This piece closes a toy robot's belly and carries both turning legs. Datum: midway between the hip axes, level with the legs' tops; x across, y rearward, mm.

- Hips at x ±18.2: an 11 mm acetal shaft, tapering to 10.8 at the leg, hangs by a 14 mm flange with its underside 8.6 up. Servos start at 10.3.
- Each leg's lug, 6 wide, 1.8 high and 7.8 to 11 ahead of its axis, surrounds a lead. Stop it 34° each way, under 0.34 N m.
- Torso opening: a flattened oval, x ±30, y −19 to 24. Its edge lies 4.3 to 5.6 up at y 0 and slopes to 0.25 higher at front and rear, with ribs 7.4 up at (±14, −20.4) and (±19, 20.3).
- A 39 × 9.6 × 1 board stands on edge, x −2.65 to −1.65, y −17 to 22. The servo frame, 11.6 up, keeps it from rising as the plug goes in.
- USB-C at (0, 16.2), plug body 12.8 × 6.9; a 5 mm square key at (0, −12.6).

Weight on one leg: 3.3 N. Yearly: 30,000.

Pull and bending from the legs should end here, not in the servos, so each shaft gets a long bearing: a tapered bore with 0.16 mm of play on diameter, 8.3 mm long. Its upper face catches the flange and its lower face meets the leg's top.

Ahead of each bearing, an arc slot from 7.4 to 11.8 mm radius lets lug and lead travel. Its flat ends meet the lug squarely at 34°. The toy twist presses there with 0.34 / 0.0094 = 36 N. The slot weakens the floor, so 1.1 mm ribs tie each bearing to the rim, and a low rib stands on its inner side.

Four tabs, 1.4 mm thick, lie between the torso's edge and its ribs, so the closing torso holds the plate. Two slotted posts take the board. A 0.6 mm recess lets the plug's body come closer to the socket.

The plate is an ABS moulding with a 1.6 mm floor. Everything rises along one direction, so the mould needs no slides.

The part in CadQuery (millimetres):

```python
"""Hip plate. The brief's datum lies at z = 62.7 here; x and y are the same."""

import math
import cadquery as cq

BOTH = (1, -1)
WALL = 1.6
RIB = 1.1
DRAFT = math.tan(math.radians(0.7))  # ribs, bosses and flat ends
PLAY = 0.1  # a side, round what lies in a pocket
LEAD_IN = 0.4  # chamfer at the mouth of a socket or pocket
HIP_X = 18.2
BELLY_Z = 67
THIN_BOARD = 1
LEG_TOP = 62.7
HORN_D = 11
HORN_FLANGE_D = 14
HORN_FLANGE_Z = 71.3
HIP_PLAY, HIP_END_PLAY = 0.16, 0.25
LEAD_SLOT = (7.4, 11.8)
HIP_STOP = 34
STOP_HALF = 3
PLATE_Z, PLATE_TOP, TAB_Z = 63, 70, 68.6
GUSSET_X, GUSSET_Z = 4, 67.4  # a low rib on the inner side of each hip bearing; it leaves room above for the plug of the board's cable
PLATE_LINE = [(0, -18.9), (12, -18.8), (22, -17.8), (28, -13), (30, 0), (28.6, 11.5), (24, 16.8), (17, 19.2), (10, 22.4), (0, 24)]
PLATE_TABS = [(s * x, y) for x, y in ((14, -20.4), (19, 20.3)) for s in BOTH]
PORT_X = -1.65
PORT_Y = 2.5
PORT_SIZE = (39, 9.6)
USB_Y = 16.2
KEY_Y = -12.6
KEY = (5, 5)
USB_OPENING, USB_PLUG = (3.7, 9.4), (6.9, 12.8)  # for a USB Type-C receptacle and its plug's overmould


def block(x0, x1, y0, y1, z0, z1):
    return (
        cq.Workplane(origin=((x0 + x1) / 2, (y0 + y1) / 2, min(z0, z1)))
        .rect(abs(x1 - x0), abs(y1 - y0))
        .extrude(abs(z1 - z0))
    )


def cone(a, b, d, d_end):
    a, b = cq.Vector(*a), cq.Vector(*b)
    return cq.Solid.makeCone(d / 2, d_end / 2, (b - a).Length, a, b - a)


def post(x0, x1, y0, y1, z0, z1, draft=DRAFT):
    """A rib, post or slot along z: true size at z0, and wider by its draft toward z1."""
    width, depth, grow = abs(x1 - x0), abs(y1 - y0), draft * abs(z1 - z0)
    return (
        cq.Workplane(origin=((x0 + x1) / 2, (y0 + y1) / 2, z0))
        .rect(width, depth)
        .workplane(offset=z1 - z0)
        .rect(width + 2 * grow, depth + 2 * grow)
        .loft(ruled=True)
    )


def sleeve(*outlines):
    """A solid through closed smooth outlines."""
    wires = []
    for o in outlines:
        edge = cq.Edge.makeSpline([cq.Vector(*p) for p in o], periodic=True, parameters=list(range(len(o) + 1)))
        wires.append(cq.Wire.assembleEdges([edge]))
    return cq.Solid.makeLoft(wires, True)


def grown(points, by):
    """An anticlockwise outline, moved outward."""
    ways = [(b[1] - a[1], a[0] - b[0]) for a, b in zip([points[-1], *points], [*points[1:], points[0]])]
    return [(u + by * p / math.hypot(p, q), v + by * q / math.hypot(p, q)) for (u, v), (p, q) in zip(points, ways)]


def lead_in(d, x, z):
    """The chamfer at the upper mouth of a round hole."""
    return cone((x, 0, z + 0.1), (x, 0, z - LEAD_IN - 0.2), d + LEAD_IN + 0.2, d - LEAD_IN - 0.4)


def plate_line(z, grow=0):
    """The hip plate's outline, wider toward the top."""
    points = PLATE_LINE + [(-x, y) for x, y in PLATE_LINE[-2:0:-1]]
    outline = cq.Edge.makeSpline([cq.Vector(x, y, 0) for x, y in points], periodic=True)
    fine = [(p.x, p.y) for p in (outline.positionAt(k / 44) for k in range(44))]
    return [(x, y, z) for x, y in grown(fine, grow + 1.6 * DRAFT * (z - BELLY_Z))]


def plate_body(z0, z1, grow=0):
    return sleeve(plate_line(z0, grow), plate_line(z1, grow))


def horn_taper(x, z0, z1, play=0):
    """The hip horn's journal, which narrows downward for draft."""
    return cone((x, 0, z0), (x, 0, z1), *[HORN_D + play - 1.5 * DRAFT * (HORN_FLANGE_Z - z) for z in (z0, z1)])


def lead_slot(z, height):
    """The arc slot for an ankle lead, about the hip's axis. The leg's stop lug lies flat against either end."""
    stop, (inner, outer) = math.radians(HIP_STOP), LEAD_SLOT
    apex = STOP_HALF / math.sin(stop)
    wedge = (
        cq.Workplane(origin=(0, 0, z))
        .polyline([(0, apex), *[(-s * (apex + 2 * outer) * math.tan(stop), -2 * outer) for s in BOTH]])
        .close()
        .extrude(height)
    )
    return (
        cq.Workplane(origin=(0, 0, z))
        .circle(outer)
        .circle(inner)
        .extrude(height)
        .intersect(wedge)
        .edges("|Z")
        .fillet(0.5)
    )


def rounded_opening(y, width, length, radius, z, height):
    return cq.Workplane(origin=(0, y, z)).rect(width, length).extrude(height).edges("|Z").fillet(radius)


floor, seat = PLATE_Z + WALL, HORN_FLANGE_Z - HIP_END_PLAY
ends = [PORT_Y + t * PORT_SIZE[0] / 2 for t in BOTH]

plate = cq.Workplane(obj=plate_body(PLATE_Z, PLATE_TOP))
for x, y in PLATE_TABS:
    plate = plate.union(block(x - 4, x + 4, y, y - math.copysign(4, y), TAB_Z, PLATE_TOP))
plate = plate.cut(plate_body(floor, PLATE_TOP + 1, -1.5))

for s in BOTH:  # hip bearings with a thrust face at each end, ribbed to the rim
    x = s * HIP_X
    plate = (
        plate.union(cone((x, 0, floor - 0.5), (x, 0, seat), HORN_FLANGE_D + 0.2, HORN_FLANGE_D))
        .union(cone((x, 0, LEG_TOP + 0.03), (x, 0, floor - 1), HORN_FLANGE_D - 0.4, HORN_FLANGE_D + 0.2))
        .union(post(x, s * 29, -RIB / 2, RIB / 2, TAB_Z, floor - 0.5))
        .union(post(x - RIB / 2, x + RIB / 2, 0, 17.9, TAB_Z, floor - 0.5))
        .union(post(s * GUSSET_X, x, -RIB / 2, RIB / 2, GUSSET_Z, floor - 0.5))
        .cut(horn_taper(x, PLATE_Z - 1, seat + 1, HIP_PLAY))
        .cut(lead_in(HORN_D + HIP_PLAY + 0.2, x, seat))
    )

for t, y in zip(BOTH, ends):
    plate = plate.union(post(PORT_X - THIN_BOARD - 1.3, PORT_X + 1.3, y - t * 0.6, y + t * 1.2, PLATE_TOP, floor - 0.5))
plate = plate.cut(post(PORT_X - THIN_BOARD - PLAY, PORT_X + PLAY, ends[1] - PLAY, ends[0] + PLAY, floor, PLATE_TOP + 1))  # slots for the port board

for s in BOTH:
    plate = plate.cut(lead_slot(PLATE_Z - 1, WALL + 1.5).translate((s * HIP_X, 0, 0)))

plate = (
    plate.cut(rounded_opening(USB_Y, *USB_OPENING, 0.6, PLATE_Z - 1, WALL + 1))
    .cut(rounded_opening(KEY_Y, KEY[0] + 0.3, KEY[1] + 0.3, 1.95, PLATE_Z - 1, WALL + 1))
    .cut(rounded_opening(USB_Y, *USB_PLUG, 2, PLATE_Z, 0.6))
)

result = plate
```
